- **Job:** locates a sliding battery pack on a robot's base plate, stops it at the front, and carries the motor driver ahead of it.
- **Datum:** top of the base plate, on the robot's axis; front is −y.
- **Pack:** 154 wide, 212 long, 165 mm high, 10 kg, its centre 93 mm up. Its front face rests at y = −106 against a bonded pad 5 mm thick.
- **Runners:** two, 20 mm wide, at x = ±45 from y = −104 to 248, each with M6 screws at y = −78, 72 and 222 into the plate.
- **Rear gate:** two M5 screws at (±18, 135).
- **Straps:** four, 30 mm wide, screwed to the plate about y = ±76, from x = ±77.5 to ±105. They guide the pack's sides and hold it down.
- **Driver:** 138 wide and 96 mm high, 0.43 kg; screw points at x = ±75, 91 mm up.
- **Room:** rear casters sweep a radius of 58 mm about (±116, 154). Cables run outside x = ±93. A deck lies 181 mm up.
- **Load:** 1 g forward in a collision.
- 300 a year.

A floor under the runners and a wall in front of the pack make an L, so one strip of S235, 2 mm thick, is laser-cut, bent once and zinc-plated.

The floor is 112 mm wide: it holds the runners, which reach x = ±55, and stays 2 mm clear of the casters' sweep. It runs to y = 248, the runners' end. The wall is 180 mm wide for the driver's screw points and 146 mm high. It narrows to the floor's width over its lowest 12 mm.

That narrow root is the weak section. The pack at 1 g pushes with 98 N at 93 mm, about 91 mm above the floor sheet: 8,900 N mm on 112 × 2² / 6 = 75 mm³ is 119 MPa, half of the steel's 235.

The wall's inner face lies at y = −111, which leaves the 5 mm for the pad. The driver's two holes take clinch nuts, since 2 mm is too thin for a good M4 thread. The runners' and gate's screws pass through the floor into the plate.

CAD program (build123d, mm):

```python
"""Battery tray."""

from build123d import *

BASE_D = 530
CLEAR = {3: 3.4, 4: 4.5, 5: 5.5, 6: 6.6, 8: 9, 10: 11}
CLINCH_HOLE_D = 5.4
PLATE_T = 5
PLATE_Z = 44
FLOOR_Z = PLATE_Z + PLATE_T
SHEET_T = 2
PANEL_T = 3
BATTERY = (154, 212, 165)
PAD_GAP = 5
RUNNER, RUNNER_X, RUNNER_Y, RUNNER_PITCH = (20, 352, 8), 45, 72, 150  # the pack slides out on them, above every screw head
BAY_Y = BATTERY[1] / 2 + PAD_GAP
TRAY_W = 112
WALL_W = 180
WALL_H = 146
GATE_SCREW = (18, 135)
EAR_L = 12
DRIVER = (138, 96, 31, {"left": (55, -30), "right": (-55, -30), "left encoder": (55, -12), "right encoder": (-55, -12), "plus": (-55, 34), "minus": (-38, 34), "bus": (55, 8),
                        "brakes": (55, 34), "torque off": (38, 34)})
STANDING = (Align.CENTER, Align.CENTER, Align.MIN)


def spots(places, points):
    """Points given on each of the placed pieces, as points of the product."""
    return [(place * Pos(*p)).position for place in places for p in points]


def plan(points):
    return [(p.X, p.Y) for p in points]


def ears(unit):
    return [(side * (unit[0] + EAR_L) / 2, 0) for side in (1, -1)]


RUNNERS = [Pos(side * RUNNER_X, RUNNER_Y, FLOOR_Z + SHEET_T) for side in (1, -1)]
RUNNER_HOLES = [(0, k * RUNNER_PITCH) for k in (-1, 0, 1)]
TRAY_SCREWS = plan(spots(RUNNERS, RUNNER_HOLES))
GATE_SCREWS = [(side * GATE_SCREW[0], GATE_SCREW[1]) for side in (1, -1)]
FRONT_WALL = Plane((0, -BAY_Y - SHEET_T, 0), x_dir=(1, 0, 0), z_dir=(0, -1, 0)).location
DRIVER_PLACE = FRONT_WALL * Pos(0, 140)
TRAY_UNITS = [(DRIVER_PLACE, DRIVER)]


def feet(units):
    """The places of the units' screw holes on the face that carries them."""
    return [place * Pos(*ear) for place, unit in units for ear in ears(unit)]


MID = SHEET_T / 2
TRAY_LINE = [(-BAY_Y - MID, WALL_H), (-BAY_Y - MID, MID), (RUNNER_Y + RUNNER[1] / 2, MID)]


def folded(line, thickness, radius, width, plane=Plane.XZ):
    """A strip of one thickness along a middle line, with rounded bends."""
    with BuildPart() as strip:
        with BuildSketch(plane):
            with BuildLine():
                FilletPolyline(*line, radius=radius + thickness / 2)
            trace(line_width=thickness)
        extrude(amount=width / 2, both=True)
    return strip.part


def holes(d, points):
    with Locations(*points):
        Hole(d / 2)


def clinch_holes(units, origin):
    with Locations(*[origin.inverse() * foot for foot in feet(units)]):
        Hole(CLINCH_HOLE_D / 2, 2 * PANEL_T)


with BuildPart() as tray:
    add(folded(TRAY_LINE, SHEET_T, SHEET_T, WALL_W, Plane.YZ))
    with GridLocations(WALL_W + TRAY_W, 0, 2, 1):
        Box(WALL_W, BASE_D, 12, align=STANDING, mode=Mode.SUBTRACT)  # the floor lies between the straps and the rear casters
    holes(CLEAR[6], TRAY_SCREWS)
    holes(CLEAR[5], GATE_SCREWS)
    clinch_holes(TRAY_UNITS, Pos(0, 0, FLOOR_Z))

result = tray.part
```
